This part carries a steered front wheel of a research car. The datum is where kingpin and axle cross: x forward, y outward, z up.

- **Axle:** two flanged bearings, 5 x 10 x 4 mm, with flanges seated at y −3.5 and y 6.
- **Kingpin:** a flanged bush stands on each end of the part at z ±12.1, held by an M3 screw. The carrier's jaws begin at z ±12.5.
- **Tie rod:** a ball stands on top at x −18, y −2, its foot at z 2.5, on an M3 screw. It pushes with up to 55 N.
- **Wheel sensor:** a board covers x 7.5 to 20, z ±9.5, its back at y 3.5. It has M2 screws at x 16.8, z ±6.5. Its lead's plug needs an 8 mm way through at x 14.8.
- **Room:** the rim, 49 mm inside, surrounds everything outward of y −4.
- **Wheel load:** 43 N at y 8.5.

Left and right are both needed, 200 in all each year.

I make the part the same above and below the axle. Turned over, it then fits the other side, and one milling program serves both. The material is aluminium 6061-T6.

A 14 mm boss holds both bearings in one through bore, so they are in line. The bore is a few micrometres under 10 mm and grips the outer rings. An 8 mm wide post runs up and down to the kingpin ends. Its M3 threads are 4.8 mm deep; the tap drill stops 1.3 mm short of the bearing bore.

The steering arm is 7 x 5 mm and tapped right through, so the ball can stand on either face. At the boss, 55 N on an 11 mm lever gives 0.6 N m on 41 mm³, or 15 MPa.

On the other side a 7 mm thick wing backs the sensor board and lets its plug through. Wing and arm both stay about 3 mm inside the rim.

CAD program (build123d, mm):

```python
"""Knuckle."""

from build123d import *

PITCH = {2: 0.4, 3: 0.5, 4: 0.7}
LEAD_IN = 0.3  # at the mouth of every bearing seat
LUG_HALF = 4
KNUCKLE_HALF_H = 12.1
HOUSING_IN, HOUSING_OUT, HOUSING_D = -3.5, 6, 14  # from the kingpin
WING_L, WING_HALF, ENCODER_HOLES = 20, 9.5, [(16.8, 6.5), (16.8, -6.5)]
ENCODER_LEAD = 14.8
ENCODER_LEAD_D = 8
SMALL_BEARING = (5, 10, 4)
TIGHT = 0.006
SMALL_SEAT = SMALL_BEARING[1] - TIGHT
STEER_ARM, STEER_ARM_HALF = (-18, -2), 2.5  # from the kingpin
Y = Vector(0, 1, 0)
Z = Vector(0, 0, 1)
UP = (Align.CENTER, Align.CENTER, Align.MIN)
SIDES = (1, -1)


def rod(at, along, d, length, mode=Mode.ADD):
    """A cylinder from a point along a direction."""
    with Locations(Plane(origin=at, z_dir=along)):
        Cylinder(d / 2, length, align=UP, mode=mode)


def drill(at, along, d, depth):
    rod(at, along, d, depth, Mode.SUBTRACT)


def tap(at, along, depth, d=3):
    """A blind thread, with the tap drill two pitches deeper."""
    drill(at, along, d, depth)
    drill(at, along, d - PITCH[d], depth + 2 * PITCH[d])


def countersink(at, along, d, head, depth):
    drill(at, along, d, depth)
    with Locations(Plane(origin=at, z_dir=along)):
        Cone(head / 2, d / 2, (head - d) / 2, align=UP, mode=Mode.SUBTRACT)


def bearing_seat(at, along, d, depth, both_ends=False):
    countersink(at, along, d, d + 2 * LEAD_IN, depth)
    if both_ends:
        countersink(Vector(at) + along * depth, -along, d, d + 2 * LEAD_IN, depth)


def block(x, y, z, mode=Mode.ADD):
    """A box between the given limits."""
    with Locations((sum(x) / 2, sum(y) / 2, sum(z) / 2)):
        Box(abs(x[1] - x[0]), abs(y[1] - y[0]), abs(z[1] - z[0]), mode=mode)


def outline(points, mode=Mode.ADD):
    """A polygon in the open sketch; a third number rounds that corner."""
    flat = [p[:2] for p in points]
    if sum(a[0] * b[1] - a[1] * b[0] for a, b in zip(flat, flat[1:] + flat[:1])) < 0:
        flat.reverse()
    face = Face(Wire.make_polygon(flat))
    for x, y, *radius in points:
        if radius and radius[0]:
            face = face.fillet_2d(radius[0], [face.vertices().sort_by_distance((x, y, 0))[0]])
    add(face, mode=mode)


def across(y):
    """The plane at y, with sketch coordinates x and z; it faces -Y."""
    return Plane.XZ.offset(-y)


def bearing_housing(low, high):
    """A post from low to high, with the wheel bearings' boss and the wing for the wheel sensor's board."""
    with BuildSketch(across(HOUSING_IN)) as side:
        outline([(-LUG_HALF, low, 0.5), (LUG_HALF, low, 0.5), (LUG_HALF, -WING_HALF, 1.7), (WING_L, -WING_HALF, 2), (WING_L, WING_HALF, 2), (LUG_HALF, WING_HALF, 1.7), (LUG_HALF, high, 0.5), (-LUG_HALF, high, 0.5)])
        Circle(HOUSING_D / 2)
    extrude(side.sketch, amount=2 * HOUSING_IN)
    rod((0, HOUSING_IN, 0), Y, HOUSING_D, HOUSING_OUT - HOUSING_IN)
    for x, z in ENCODER_HOLES:
        drill((x, HOUSING_IN, z), Y, 2, -2 * HOUSING_IN)
    drill((ENCODER_LEAD, HOUSING_IN, 0), Y, ENCODER_LEAD_D, -2 * HOUSING_IN)


x, y = STEER_ARM
with BuildPart() as knuckle:
    bearing_housing(-KNUCKLE_HALF_H, KNUCKLE_HALF_H)
    block((x - 3.5, 0), (HOUSING_IN, -HOUSING_IN), (-STEER_ARM_HALF, STEER_ARM_HALF))
    block((x - 3.5, x + 3.5), (y - 3.5, 0), (-STEER_ARM_HALF, STEER_ARM_HALF))
    bearing_seat((0, HOUSING_IN, 0), Y, SMALL_SEAT, HOUSING_OUT - HOUSING_IN, both_ends=True)
    drill((x, y, STEER_ARM_HALF), -Z, 3, 2 * STEER_ARM_HALF)
    for s in SIDES:
        tap((0, 0, s * KNUCKLE_HALF_H), -Z * s, 4.8)

result = knuckle.part
```
